A scrubber's hollow plastic console, with its push handle, is screwed down from below, and this piece takes the screws inside it, one on each side, so 4,000 are needed a year. Two M6 screws, 40 mm apart fore and aft, come up through the 4 mm floor and stand 9 mm above it. From the midpoint between them, the console's walls are 39 mm ahead, 40 mm behind and 40 mm outboard, and the only way in is an opening of 188 x 90 mm. A 300 N push on the handle pulls each piece down with about 800 N, in air that can be damp.

The weak partner is the 4 mm plastic floor, so the pull has to be spread. A plate of 70 x 68 mm nearly fills the room between the walls and still passes the opening. Its mean pressure on the floor is 800 / (70 × 68) = 0.17 MPa.

At 8 mm thick, the plate uses nearly all of the 9 mm of screw, and its threads are deeper than the screw's diameter. Both threads are in one piece, so neither turns while the screws are driven from below.

It is laser-cut from S235 with 8 mm corner radii and tapped M6 at 20 mm to each side of the middle. Zinc plating is enough inside the console.

CAD program (CadQuery, mm):

```python
"""Nut plate."""

import cadquery as cq

NUT_PLATE = (70, 68, 8)
NUT_PLATE_HOLE = 20

length, width, t = NUT_PLATE
plate = (
    cq.Workplane("XY")
    .box(length, width, t, centered=(True, True, False))
    .edges("|Z")
    .fillet(8)
    .faces(">Z")
    .workplane(origin=(0, 0, t))
    .pushPoints([(-NUT_PLATE_HOLE, 0), (NUT_PLATE_HOLE, 0)])
    .hole(6)
)

result = plate
```
